Each arm of our drone is a hollow Y with a motor pod on each branch, made in two halves. You have the lower half.

Take x outward along the arm from the drone's centre and z = 0 at the joint between halves. The upper half's edge there outlines 40 mm tubes: a stem from x = 330.6 to 440, then two branches to pod centres at (600.5, ±248.7). The pods are 83 mm across.

- A joint spigot, 38.5 mm in diameter and 30 mm long, is bonded into the stem's end. Two M3 screws reach it at x = 338.5, 40 degrees either side of straight down.
- A speed controller, 45 x 25 mm, goes up into each pod from below. A 60 mm cover, its top face at z = -38, then closes the pod without touching it.
- Leads run inside.

Each pod lifts with 39 N. If one stops, the stem takes 9.7 N m of twist. Weather: outdoor. Make 800 a year.

Light, stiff and hollow points to thin sheet, and 800 a year pays for a die. I press the half from 0.6 mm 5052-H32 and weld it to the upper half along z = 0. Tubes and pods both narrow downward from that plane, so the pressing comes off its punch.

Once closed, the stem carries the twist as a tube: 9.7 N m over twice the enclosed area times the wall gives about 7 MPa. With both pods lifting, bending beyond the spigot is 18.7 N m, or 26 MPa. The corners between the tubes have a 32 mm radius in plan, and the branches run into the pods with 6 mm blends.

Each pod ends in a flat at z = -37.5, half a millimetre above the cover. The hatch in it is 54 mm across. The controller's diagonal is 51.5 mm, so it passes straight up, and a narrow flat ring remains round the hole. Two 3.1 mm holes in the stem locate the spigot's screws.

CAD program (CadQuery, mm):

```python
"""Fork underside. The lower half, with a hatch in each pod."""

import math
import cadquery as cq

MOTOR_CIRCLE = 1300
ROTOR_SPREAD = 22.5
POD_X, POD_Y = (MOTOR_CIRCLE / 2 * f(math.radians(ROTOR_SPREAD)) for f in (math.cos, math.sin))
GLUE = 0.2
FORK_WALL = 0.6
STUB_END = 311
TUBE_D, TUBE_FLAT, FORK_R, CROTCH_R, POD_BLEND = 40, 1, 440, 32, 6
BRANCH = math.hypot(POD_X - FORK_R, POD_Y)
SPLAY = math.degrees(math.atan2(POD_Y, POD_X - FORK_R))
POD_LOW, POD_TOP, MOUNT_RIM_D = -37.5, 30, 66
POD = [(30, POD_LOW, 0), (39.5, -27, 78), (41.5, 0, 90), (39.5, 18, 104), (36.5, 27.5, 113), (MOUNT_RIM_D / 2, POD_TOP, 180)]
HATCH_D = 54
MOUTH = 17
FLANGE_T = 2.5
SHOULDER = MOUTH + FLANGE_T
STEM_START = STUB_END + SHOULDER
SPIGOT_SCREW_Z = SHOULDER + 8
CROSS_ANGLES = (-40, 40)
STEM_SCREW_HOLE = 3.1


def polar(radius, angle):
    return radius * math.cos(math.radians(angle)), radius * math.sin(math.radians(angle))


POD_CENTRES = [(POD_X, -POD_Y), (POD_X, POD_Y)]


def pod_form(wall):
    """A pod about z, its barrel a curve through POD moved wall inward."""
    ways = [polar(1, heading) for _, _, heading in POD]
    points = [(x - wall * way[1], z + wall * way[0]) for (x, z, _), way in zip(POD, ways)]
    return (
        cq.Workplane("XZ")
        .spline(points, tangents=ways)
        .lineTo(0, POD_TOP - wall)
        .lineTo(0, POD_LOW + wall)
        .close()
        .revolve(360, (0, 0), (0, 1))
    )


def fork_arm(length, width, angle):
    """A square bar from the middle of the fork outward."""
    return (
        cq.Workplane("XY")
        .box(length, width, width, centered=(False, True, True))
        .rotate((0, 0, 0), (0, 0, 1), angle)
    )


def fork_form(wall, start):
    half = TUBE_D / 2 - wall
    form = (
        fork_arm(FORK_R - start, 2 * half, 180)
        .union(fork_arm(BRANCH, 2 * half, SPLAY))
        .union(fork_arm(BRANCH, 2 * half, -SPLAY))
        .edges(cq.selectors.BoxSelector((-CROTCH_R, -CROTCH_R, -1), (CROTCH_R, CROTCH_R, 1)))
        .fillet(CROTCH_R + wall)
        .faces("|Z")
        .edges()
        .filter(lambda e: abs(e.Length() - 2 * half) > 0.01)
        .fillet(half - TUBE_FLAT / 2)
        .translate((FORK_R, 0, 0))
    )
    pod = pod_form(wall)
    for x, y in POD_CENTRES:
        form = form.union(pod.translate((x, y, 0)))
    return (
        form.edges()
        .filter(lambda e: e.geomType() == "BSPLINE" and e.positionAt(0.5).x < POD_X)
        .fillet(POD_BLEND + wall)
    )


# Drawn as welded. The stem is then reamed to 38.9 mm for the spigot, which skims 0.05 mm off its inner flats
fork_shell = fork_form(0, STEM_START + GLUE / 2).cut(fork_form(FORK_WALL, STEM_START - 1))

upper_half = cq.Workplane("XY").box(2 * MOTOR_CIRCLE, MOTOR_CIRCLE, 2 * POD_TOP, centered=(True, True, False))
hatches = (
    cq.Workplane("XY", origin=(0, 0, POD_LOW))
    .pushPoints(POD_CENTRES)
    .circle(HATCH_D / 2)
    .extrude(2 * FORK_WALL, both=True)
)
fork = fork_shell.cut(upper_half).cut(hatches)

for angle in CROSS_ANGLES:
    down, across = polar(TUBE_D / 2, angle)
    place = cq.Plane(
        origin=(STUB_END + SPIGOT_SCREW_Z, across, -down),
        xDir=(1, 0, 0),
        normal=(0, across, -down),
    )
    fork = fork.cut(cq.Workplane(place).circle(STEM_SCREW_HOLE / 2).extrude(2 * FORK_WALL, both=True))

result = fork
```
